A service hatch in a robot's forearm must keep dust off the motor plugs behind it. The seal under its lid is still to be designed.
- Casting: opening 112 x 88 mm, with a rebate round it, 125 x 101 mm with 9 mm corners and 1.4 mm deep.
- Lid: flat. Its screws, outside the rebate, pull it down onto the metal.
- The forearm turns over, so the seal must not fall out when the lid is off.
- Opened a few times in its life; dry hall, 5 to 40 °C, no pressure difference.
- Low closing force, as the lid is thin.
- One per robot, 2,000 robots a year.

Dust without pressure needs only light, even contact, so closed-cell foam is enough and hardly loads the lid. The lid stops on metal, which means the rebate sets the squeeze: 2 mm of foam in 1.4 mm is pressed by 30%.

The frame measures 124 x 100 outside, with 9 mm corners, and so drops into the rebate with 0.5 mm to spare all round. Its window matches the 112 x 88 opening, with 3 mm corners. This leaves a band 6 mm wide that does not hang into the hatch.

A self-adhesive back holds the seal in the casting when the arm is upside down. The shape is flat and repeats 2,000 times a year, which suits a steel-rule die: it cuts the whole frame from sheet in one stroke, with no joint in the band where dust could enter.

The part in build123d (millimetres):

```python
"""Forearm gasket."""

import math
from collections import namedtuple
from build123d import *

CENTRE = (0, 0)
PITCH = {3: 0.5, 4: 0.7, 5: 0.8, 6: 1, 8: 1.25, 10: 1.5, 12: 1.75, 15: 1, 16: 2, 36: 1.5}
LEAD_IN = 0.5
DRILL_POINT = 140


def spot(side, uv, level):
    """The point at a level along an axis; uv are the other two coordinates in their order."""
    u, v = uv
    return Vector({"X": (level, u, v), "Y": (u, level, v), "Z": (u, v, level)}[side[-1]])


def sign(side):
    return -1 if side[0] == "-" else 1


def polar(radius, angle, about=CENTRE):
    return about[0] + radius * math.cos(math.radians(angle)), about[1] + radius * math.sin(math.radians(angle))


def four(width, height, about=CENTRE):
    return [(about[0] + i * width / 2, about[1] + j * height / 2) for i, j in ((1, 1), (-1, 1), (-1, -1), (1, -1))]


def oblong(u0, u1, v0, v1, radius=0):
    return [(u1, v1, radius), (u0, v1, radius), (u0, v0, radius), (u1, v0, radius)]


def centred(width, height, radius=0, about=CENTRE):
    return [(*corner, radius) for corner in four(width, height, about)]


def inward(corners):
    """The inward normal of each edge of a polygon."""
    points = [Vector(c[0], c[1]) for c in corners]
    edges = list(zip(points, points[1:] + points[:1]))
    hand = math.copysign(1, sum(a.cross(b).Z for a, b in edges))
    return [Vector(0, 0, hand).cross((b - a).normalized()) for a, b in edges], hand


def rounded(corners, inset=0.0):
    """Each corner (u, v, radius) as one point, or as start, middle and end of its arc; inset moves the edges in."""
    normals, hand = inward(corners)
    out = []
    for k, (u, v, radius) in enumerate(corners):
        a, b = normals[k - 1], normals[k]
        mitre = (a + b) / (1 + a.dot(b))
        corner = Vector(u, v) + mitre * inset
        convex = math.copysign(1, a.cross(b).Z * hand)
        r = convex * max(radius - convex * inset, 1)
        arc = [corner + (mitre - n) * r for n in (a, (a + b).normalized(), b)]
        out.append([(p.X, p.Y) for p in (arc if radius else [corner])])
    return out


def outline(axis, level, corners, inset=0.0):
    """The sketch of a polygon with round corners, square to an axis."""
    turns = [[spot(axis, p, level) for p in turn] for turn in rounded(corners, inset)]
    edges = []
    for turn, following in zip(turns, turns[1:] + turns[:1]):
        if len(turn) == 3:
            edges.append(Edge.make_three_point_arc(*turn))
        edges.append(Edge.make_line(turn[-1], following[0]))
    return Face(Wire(edges))


def prism(axis, corners, start, end, inset=0.0):
    return Solid.extrude(outline(axis, start, corners, inset), spot(axis, CENTRE, end - start))


def drum(axis, uv, steps):
    """A solid of revolution through steps of (diameter, level)."""
    rim = [(0, steps[0][1]), *steps, (0, steps[-1][1])]
    points = [spot(axis, polar(d / 2, 101, uv), level) for d, level in dict.fromkeys(rim)]
    return Solid.revolve(Face(Wire.make_polygon(points)), 360, Axis(spot(axis, uv, 0), spot(axis, CENTRE, 1)))


def rod(axis, uv, d, start, end):
    return drum(axis, uv, [(d, start), (d, end)])


def pilot_depth(cut):
    """How far the drill goes past a thread or a reamed hole."""
    return {"tap": 2 * PITCH.get(cut.d, 0) + 0.5, "ream": 1}.get(cut.kind, 0)


def point_length(d, angle=DRILL_POINT):
    return d / 2 / math.tan(math.radians(angle / 2))


def removed(cut):
    """The solids that a feature takes away."""
    s, d, top, floor = sign(cut.side), cut.d, cut.top, cut.floor
    if cut.kind in ("face", "pocket"):
        return [prism(cut.side, cut.at, top, floor)]
    if cut.kind == "slot":
        (u, start), (_, end) = cut.at
        return [prism(cut.side, oblong(u - d / 2, u + d / 2, start, end), top, floor).fuse(*[rod(cut.side, at, d, top, floor) for at in cut.at])]
    if cut.kind == "spigot":
        stays = drum(cut.side, cut.at[0], [(d - 2 * LEAD_IN, top), (d, top - s * LEAD_IN), (d, floor)])
        return [rod(cut.side, cut.at[0], cut.raw, top, floor).cut(stays)]
    deep = floor - s * pilot_depth(cut)
    steps = {
        "bore": [(d + 2 * LEAD_IN, top), (d, top - s * LEAD_IN), (d, floor)],
        "sink": [(d, top), (0, floor)],
        "drill": [(d, top), (d, floor), (0, floor - s * point_length(d))],
        "jig": [(d, top), (d, floor), (0, floor - s * point_length(d, 118))],
        "sized": [(d, top), (d, floor), (cut.raw, floor), (0, floor - s * point_length(cut.raw, 118))],
        "tap": [(d, top), (d, floor), (cut.raw, floor), (cut.raw, deep), (0, deep - s * point_length(cut.raw))],
    }.get(cut.kind.replace("ream", "tap"), [(d, top), (d, floor)])
    return [drum(cut.side, at, steps) for at in cut.at]


def machine(cuts):
    """Cuts the features from the part that is being built."""
    if cuts:
        add([solid for cut in cuts for solid in removed(cut)], mode=Mode.SUBTRACT)


GASKET = 2
HATCH_MOUTH = (112, 88)
HATCH_GASKET_SIZE = (HATCH_MOUTH[0] + 12, HATCH_MOUTH[1] + 12)
Plate = namedtuple("Plate", "corners thickness holes windows cuts", defaults=[(), (), ()])
HATCH_GASKET = Plate(centred(*HATCH_GASKET_SIZE, 9), GASKET, windows=[centred(*HATCH_MOUTH, 3)])
plate = HATCH_GASKET

with BuildPart() as part:
    extrude(outline("Z", 0, plate.corners), plate.thickness, dir=(0, 0, 1))
    for at, d in plate.holes:
        with Locations(at):
            Hole(d / 2)
    for window in plate.windows:
        extrude(outline("Z", 0, window), plate.thickness, dir=(0, 0, 1), mode=Mode.SUBTRACT)
    machine(plate.cuts)

result = part.part
```
